- Top skin of a 24-key keypad with a display window; it takes fingertips, splashes and 70% ethanol.
- Datum: keypad centre; x to the user's left, y toward the user.
- Flat deck around it: x -65 to 66.5, y -62 to 61.
- Underneath is an adhesive spacer, 126 x 118 mm, corners R3. Level with its top lies a clear pane, 102 x 24 mm, centred at x -1.5, y -37. The display's visible area is 96 x 18 mm.
- Switch domes rise 0.3 mm above the spacer's top, in open cells:
  - x -36.6/-13.2/10.2/33.6, y -14.5; cell 13.5 wide
  - x -41/-13, y 1/15/29, and x -37/-16, y 43; cells 15.5 wide
  - x 11.5/25.5/39.5, y 3.5/17/30.5/44; cells 12.5 wide
- A key works at 3 to 4 N and must be found by touch.
- 400 a year.

The skin has to seal the keypad and still let each dome be felt. It is one PET film, 0.28 mm thick, thin enough to bend under a finger. It is formed hot over a plate with raised keys, and the window is routed afterwards.

Each key is raised 0.45 mm. That marks it for the fingertip and leaves 0.15 mm above the 0.3 mm dome, so no switch is pressed at rest and little travel is lost. The flanks slope at 45°, which lets the film follow the tool and come off it.

Keys are 13 and 15 mm round, 15 x 9 mm and 12 x 11 mm. Across the width of its cell each key is 0.5 mm smaller.

The outline matches the spacer. The 96 x 18 mm window leaves a 3 mm lap all round on the pane, where the film is bonded to keep liquid out of the joint.

The model, in build123d:

```python
"""Key overlay."""

from build123d import *

KEYPAD_W = 126
KEYPAD_D = 118
KEYPAD_R = 3
EMBOSS = 0.45
EMBOSS_WALL = 0.1
FILM = 0.28  # the thinnest stock film that can be formed hot
KEYS = [
    *[(-1.5 + 23.4 * k, -14.5, 13, 0) for k in (-1.5, -0.5, 0.5, 1.5)],
    *[(-41, y, 15, 9) for y in (1, 15, 29)], (-37, 43, 15, 0),
    *[(-13, y, 15, 9) for y in (1, 15, 29)], (-16, 43, 15, 0),
    *[(11.5 + 14 * column, 3.5 + 13.5 * row, 12, 11) for column in range(3) for row in range(4)],
]
DISPLAY_AT = (-1.5, -37)
VIEW = (96, 18)


def key_outlines(shrink=0):
    for x, y, width, depth in KEYS:
        with Locations((x, y)):
            if depth:
                RectangleRounded(width - 2 * shrink, depth - 2 * shrink, 2 - shrink)
            else:
                Circle(width / 2 - shrink)


def keypad_layer(window, thickness):
    with BuildPart() as layer:
        with BuildSketch():
            RectangleRounded(KEYPAD_W, KEYPAD_D, KEYPAD_R)
            with Locations(DISPLAY_AT):
                RectangleRounded(*window, 1.5, mode=Mode.SUBTRACT)
        extrude(amount=thickness)
    return layer.part


with BuildPart() as film:
    add(keypad_layer(VIEW, FILM))
    for z, shrink, mode in ((FILM, 0, Mode.ADD), (0, EMBOSS_WALL, Mode.SUBTRACT)):  # embossed keys
        with BuildSketch(Plane.XY.offset(z)):
            key_outlines(shrink)
        extrude(amount=EMBOSS, taper=45, mode=mode)

result = film.part
```
